Please design the end retainer for an idle front wheel, two on each robot and 40 a year. The wheel turns on ball bearings on a fixed stub axle. An M10 screw in the axle's end must clamp the outer bearing's inner ring with up to 25 kN.

Take that ring's outer face as datum. The ring has a 20 mm bore and is 27 mm across. The axle ends 0.7 mm below the datum. Round it the turning hub ends 0.2 mm below the datum, with an outside of 50 mm and a 42 mm bearing seat. The retainer stands still and must never touch the hub or the bearing's seal. It should also shield the bearing from mud and splash. The tyre's side wall is 24 mm further out than the hub's end, and nothing should stick out past it.

It has to press on a small ring and cover a large hub, so it is a stepped disc. A boss of 25 mm diameter, 1.5 mm high, bears on the inner ring only. The disc round it then runs 1.7 mm clear of the turning hub. At 50 mm across it covers the hub's whole end, so splash has to find its way through that narrow gap.

The disc is 4 mm thick, 5.5 mm with the boss. The screw's head, 16 mm across, presses inside the ring's 20 mm bore, so the clamping force mainly bends the disc. From the middle of the head's contact to the middle of the boss's, the lever is 4.6 mm, and the moment on the section from hole to rim is 25 kN × 4.6 mm / 2π = 18.3 N m. Fully yielded, that section has a modulus of (7.25 × 5.5² + 12.5 × 4²) / 4 = 105 mm³, so it needs 175 MPa. Cold-drawn free-cutting steel of this size yields at some 300 MPa: the disc holds with a factor of 1.7, though the edge of its hole yields a little as the screw is tightened. Shear is highest round the head: 25 kN / (π × 16 × 5.5 mm²) = 90 MPa, which is easy. The screw's hole is 10.5 mm, and the retainer with its screw head stays inside the tyre's side wall.

All its faces are round, so it is turned and parted from bar, then painted, except where it is clamped. The outer rim has a 0.5 mm chamfer.

The model, in FreeCAD:

```python
"""Hub washer."""

import FreeCAD as App
import Part
from FreeCAD import Vector

HUB_WASHER_D, HUB_WASHER_T, HUB_WASHER_BOSS, HUB_WASHER_HOLE = 50, 4, 1.5, 10.5
STUB_D = 25


def turned(profile):
    """Makes a body of revolution about z, from corners (radius, z)."""
    points = [Vector(r, 0, z) for r, z in profile]
    section = Part.Face(Part.makePolygon(points + points[:1]))
    return section.revolve(Vector(0, 0, 0), Vector(0, 0, 1), 360)


HUB_WASHER_PROFILE = [(STUB_D / 2, 0), (STUB_D / 2, HUB_WASHER_BOSS), (HUB_WASHER_D / 2, HUB_WASHER_BOSS), (HUB_WASHER_D / 2, HUB_WASHER_BOSS + HUB_WASHER_T - 0.5), (HUB_WASHER_D / 2 - 0.5, HUB_WASHER_BOSS + HUB_WASHER_T)]

washer = turned([(HUB_WASHER_HOLE / 2, 0), *HUB_WASHER_PROFILE, (HUB_WASHER_HOLE / 2, HUB_WASHER_BOSS + HUB_WASHER_T)])

result = washer
Part.show(result)
```
